Two screw eyes on a drone's back hold cords that keep the wing with the pod if its joints let go. This beam anchors them under the thin skin. Measure from the pod's centreline, at the level of two 8 mm longerons that run fore and aft 76 mm to each side. The skin's inside is about 88 mm from the centreline at that level, and arches to 60.6 mm above it. The eyes have a 3 mm wood thread, 15 mm long from the skin's outside. They sit 40 mm to each side, about 55 mm up, square to the skin, which slopes 19° there. Each may be pulled with 100 N, by a cord that leaves aft from the middle of its ring, 7.4 mm above the skin, and rises only about 10°. A 6 mm collar under the ring lies on the skin. A regulator 90 mm wide passes below, up to 14 mm above the longerons' level, with leads beside it up to 22 mm. A hatch sill is bonded to the rear face. 50 a year, for -20 to +40 °C.

The eyes need wood deep enough for their thread, over an open middle. I cut an arch from 9 mm birch plywood by laser and varnish it. Its outer edge follows the skin, less a 0.1 mm glue line, and 8.2 mm holes thread it onto both longerons, so the pull reaches them as well as the skin.

The arch is 124 mm wide and its top lies 35 mm above the longerons, which clears regulator and leads. About 25 mm of wood stays over the middle.

The eyes screw into the plywood's edge, which sets the thickness: a 3 mm thread leaves 3 mm on each side. The 2 mm pilot holes are drilled square to the skin and end 4 to 5 mm short of the arch. About 13.5 mm of thread holds. At 4 MPa of shear that is π x 3 x 13.5 x 4 = 510 N, five times a straight pull. But the cord pulls nearly along the skin, and tips the eye over its collar's edge: that puts 100 x 7.4 / 3 = 247 N into the thread, and the cord's rise adds some 15 N. These 260 N are half of what the thread holds. Both pulls are to be tested, the one aft also for splitting between the plies.

The model, in build123d:

```python
"""Eye beam, lying flat. x: to the right from the pod's centreline, y: up, with the brief's longerons at y = 655, z: aft from the front face.
The pod's lines and the eyes are given as they stand in the drone: x to the right, y forward, z up."""

import math
from bisect import bisect
from build123d import *

BOND = 0.1  # glue line between a skin and what it lies on
PLAY = 0.2  # tabs in slots, tubes in ribs
THICK = 9
POD_FRONT, POD_END, POD_HALF, POD_WALL = 297, -682, 90, 1.4
LEAN = 0.055  # draft at the centre seam
POD = [(POD_END, 57, 551, 620, 634, 700, 0.58, 0.58), (-650, 61, 544, 612, 634, 702, 0.58, 0.58), (-615, 67, 532, 599, 635, 704, 0.58, 0.59),
       (-552, 78, 506, 572, 637, 707, 0.6, 0.6), (-497, 86, 491, 548, 639, 709, 0.62, 0.61), (-440, POD_HALF, 482, 529, 641, 711, 0.65, 0.62),
       (-350, POD_HALF, 478, 526, 643, 711, 0.68, 0.66), (-290, POD_HALF, 478, 526, 645, 710, 0.68, 0.84), (-20, POD_HALF, 478, 526, 645, 710, 0.68, 0.84),
       (60, POD_HALF, 478, 526, 644, 716, 0.68, 0.66), (130, POD_HALF, 478, 526, 643, 717, 0.68, 0.62), (POD_FRONT, POD_HALF, 481, 528, 643, 717, 0.68, 0.62)]
EYES_X, EYES_Y, EYE_PILOT, EYE_DEPTH = 40, 211, 2, 17
LONGERON, LONGERONS = 8, [(x, z) for x in (-76, 76) for z in (534, 655)]
FORE = (0, 1, 0)
RIGHT = (1, 0, 0)
SIDES = (-1, 1)
ROOF = (Align.CENTER, Align.CENTER, Align.MAX)


def facing(point, way):
    """A place whose z points that way."""
    return Plane(point, x_dir=FORE if abs(way[0]) > 0.9 else RIGHT, z_dir=way).location


def across(y):
    """A plate across the fuselage, its front face at y."""
    return Plane.XZ.offset(-y).location


def between(rows, y):
    """The row at y, on curves that pass through the rows and never overshoot them; beyond the rows they run straight on."""
    steps = [b[0] - a[0] for a, b in zip(rows, rows[1:])]
    rates = [[(v - u) / h for u, v in zip(a, b)] for a, b, h in zip(rows, rows[1:], steps)]
    slopes = [rates[0], *([2 * p * q / (p + q) if p * q > 0 else 0 for p, q in zip(a, b)] for a, b in zip(rates, rates[1:])), rates[-1]]
    k = min(max(bisect([r[0] for r in rows], y) - 1, 0), len(steps) - 1)
    share, h = (y - rows[k][0]) / steps[k], steps[k]
    t = min(max(share, 0), 1)
    return [(1 + 2 * t) * (1 - t) ** 2 * a + t * (1 - t) ** 2 * h * p + t * t * (3 - 2 * t) * b + t * t * (t - 1) * h * q + (share - t) * (b - a)
            for a, b, p, q in zip(rows[k], rows[k + 1], slopes[k], slopes[k + 1])]


def station(rows, y, inset=0.0):
    """A section's sizes at y, inset from the outer skin."""
    row, aft, fore = between(rows, y), between(rows, y - 0.5), between(rows, y + 0.5)
    for i, way in ((1, -1), (2, 1), (5, -1)):
        row[i] += way * inset * math.hypot(1, fore[i] - aft[i])
    return row[1:]


def flank(sizes, at):
    """One side of a section: rounded back, flat side, rounded belly."""
    w, belly, foot, head, back, below, above = sizes
    upper = [(0, back), (above * w, back - LEAN * above * w), (w, head + above * (back - head)), (w, head)]
    lower = [(w, foot), (w, foot - below * (foot - belly)), (below * w, belly + LEAN * below * w), (0, belly)]
    return [Edge.make_bezier(*(at(*p) for p in upper)), Edge.make_line(at(w, head), at(w, foot)), Edge.make_bezier(*(at(*p) for p in lower))]


def whole_section(sizes, y=None):
    """A whole section, flat on the table or standing at y."""
    def at(side):
        return lambda x, z: Vector(side * x, z) if y is None else Vector(side * x, y, z)

    return Wire([*flank(sizes, at(1)), *flank(sizes, at(-1))])


def frame_outline(rows, front, thickness, inset):
    """The largest flat outline that stays inside the skin over its whole thickness."""
    a, b = station(rows, front, inset), station(rows, front - thickness, inset)
    face = Face(whole_section([pick(p, q) for pick, p, q in zip((min, max, max, min, min, min, min), a, b)]))
    return face if face.normal_at().Z > 0 else -face


def on_pod(x, y, face):
    """The place on the pod's back (1) or belly (-1), its z pointing out of the skin."""
    def level(dx, dy):
        return flank(station(POD, y + dy), Vector)[1 - face].find_intersection_points(Axis((abs(x + dx), 0, 0), FORE))[0].Y

    return facing((x, y, level(0, 0)), tuple(face * Vector(level(-1, 0) - level(1, 0), level(0, -1) - level(0, 1), 2).normalized()))


EYES = [on_pod(side * EYES_X, EYES_Y, 1) for side in SIDES]


def rounded(points, radius):
    with BuildSketch() as outline:
        Polygon(*points, align=None)
        fillet(outline.vertices(), radius)
    return outline.sketch if outline.sketch.faces()[0].normal_at().Z > 0 else Sketch([-outline.sketch.faces()[0]])


def window(half, foot, head, radius=14):
    return rounded([(-half, foot), (half, foot), (half, head), (-half, head)], radius)


def holes(diameter, places):
    with BuildSketch() as pattern:
        with Locations(*places):
            Circle(diameter / 2)
    return pattern.sketch


BEAM_FRONT = EYES_Y + THICK / 2
BEAM_PILOTS = [across(BEAM_FRONT).inverse() * eye for eye in EYES]

foot = LONGERONS[1][1] - 11
with BuildPart() as beam:
    with BuildSketch():
        add(frame_outline(POD, BEAM_FRONT, THICK, POD_WALL + BOND))
        with Locations((0, foot)):
            Rectangle(200, 200, align=(Align.CENTER, Align.MAX), mode=Mode.SUBTRACT)
        add(window(62, foot - 40, foot + 46, 36), mode=Mode.SUBTRACT)
        add(holes(LONGERON + PLAY, LONGERONS), mode=Mode.SUBTRACT)
    extrude(amount=THICK)
    with Locations(*BEAM_PILOTS):
        Cylinder(EYE_PILOT / 2, EYE_DEPTH, align=ROOF, mode=Mode.SUBTRACT)

result = beam.part
```
